We need the floor and end walls of a firefighting robot's welded hull, 40 a year. Coordinates: x rearward, y from the centre line, z from the ground.

Two flat side walls stand with their inner faces at y ±424. Between them the outer surface runs through (x, z) = (-860, 624), (-860, 480), (-600, 250), (690, 250) and (690, 624). A deck frame lies on top at z 624.

Through the rear wall pass two 80 mm pipe stubs at y ±150, z 330, welded in, and two of 22 mm at (y, z) = (-40, 301) and (40, 359). All four are already welded to one manifold when they go in. The rear wall also carries a 22 mm stop button at (-250, 575) and a lamp at (0, 570) on four M4 screws at ±52, ±11, with a 14 mm cable grommet. The front wall takes M20 glands at y ±90, z 520. Push-in drains for 30 mm holes sit at x -510, y ±60 and x 525, y ±300.

The floor carries two 45 kg batteries and meets stones, hose water and heat.

Floor, sloping bow and both end walls form one open profile, so I fold them from a single blank, about 2.15 m long and 848 mm wide. Separate plates would add three cross seams, each a possible leak, at the places that stones hit first.

The sheet is 4 mm S235. It welds easily to the sides and leaves enough metal for the lamp's M4 threads without nuts. Three bends, each with a 4 mm inside radius, make the shape; the two at the bow also stiffen the sloping plate.

All holes are laser cut in the flat. The large stubs get 82 mm and the small ones 24 mm. Holes of 80.3 mm and 22.3 mm would be easier to weld but too tight to assemble: they would leave 0.15 mm all round, while stubs welded to one manifold can stand 1 mm off their spacing, and would jam in the wall. The weld can still bridge the gap of 1 mm all round. Glands get 20.5 mm and the stop button 22.3. The drains' 30 mm holes have no clearance, since the rubber must grip their edge. Paint follows after the hull is welded.

The model, in OpenSCAD:

```openscad
// Belly.

$fn = 96;

HULL_HALF = 424;
BELLY_T = 4;
HULL_FRONT = -860;
HULL_REAR = 690;
HULL_FLOOR = 250;
HULL_TOP = 624;
GLACIS_TOP = 480;
GLACIS_FOOT = -600;
FLOOR_DRAINS = [for (p = [[-510, 60], [525, 300]], s = [-1, 1]) [p.x, s * p.y]];
FLOOR_DRAIN_D = 30;
WALL_GLANDS = [[-90, 520], [90, 520]];
MARKER_HOLE = 14;
MARKER_SCREWS = [for (a = [-1, 1], b = [-1, 1]) [a * 52, b * 11]];
STOP_AT = [-250, 575];  // on the rear wall
TAIL_LAMP_AT = [0, 570];
PIPE_Z = 330;
INLET_Y = 150;
PORTS = [
    [-40, -29],  // Drain cock
    [40, 29],    // Relief valve
];
PORT_D = 22;
eps = 0.1;

function shifted(points, by) = [for (p = points) p + by];

// y and z of the product; its normal is +x.
module across(x) {
    translate([x, 0, 0]) rotate([90, 0, 90]) children();
}

// Cutters along the normal, or against it if the depth is negative.
module holes(points, d, depth) {
    for (p = points)
        translate([p.x, p.y, min(depth, 0) - eps])
            cylinder(d = d, h = abs(depth) + 2 * eps);
}

// The hull's outline, drawn in by two thicknesses and running on above the top.
module core() {
    above = HULL_TOP + 4 * BELLY_T;
    offset(delta = -2 * BELLY_T)
        polygon([
            [HULL_FRONT, above],
            [HULL_FRONT, GLACIS_TOP],
            [GLACIS_FOOT, HULL_FLOOR],
            [HULL_REAR, HULL_FLOOR],
            [HULL_REAR, above],
        ]);
}

// The section of sheet, bent at a radius of one thickness and open at the top.
module folded() {
    intersection() {
        difference() {
            offset(r = 2 * BELLY_T) core();
            offset(r = BELLY_T) core();
        }
        translate([HULL_FRONT - 1, HULL_FLOOR - 1])
            square([HULL_REAR - HULL_FRONT + 2, HULL_TOP - HULL_FLOOR + 1]);
    }
}

difference() {
    rotate([90, 0, 0])
        linear_extrude(2 * HULL_HALF, center = true) folded();

    across(HULL_FRONT) holes(WALL_GLANDS, 20.5, BELLY_T);
    across(HULL_REAR) {
        // all stubs enter together, welded to one manifold, with 1 all round
        holes([for (s = [-1, 1]) [s * INLET_Y, PIPE_Z]], 82, -BELLY_T);
        holes(shifted(PORTS, [0, PIPE_Z]), PORT_D + 2, -BELLY_T);
    }
    translate([0, 0, HULL_FLOOR]) holes(FLOOR_DRAINS, FLOOR_DRAIN_D, BELLY_T);
    across(HULL_REAR) {
        holes([STOP_AT], 22.3, -BELLY_T);
        holes([TAIL_LAMP_AT], MARKER_HOLE, -BELLY_T);
        holes(shifted(MARKER_SCREWS, TAIL_LAMP_AT), 4, -BELLY_T);
    }
}
```
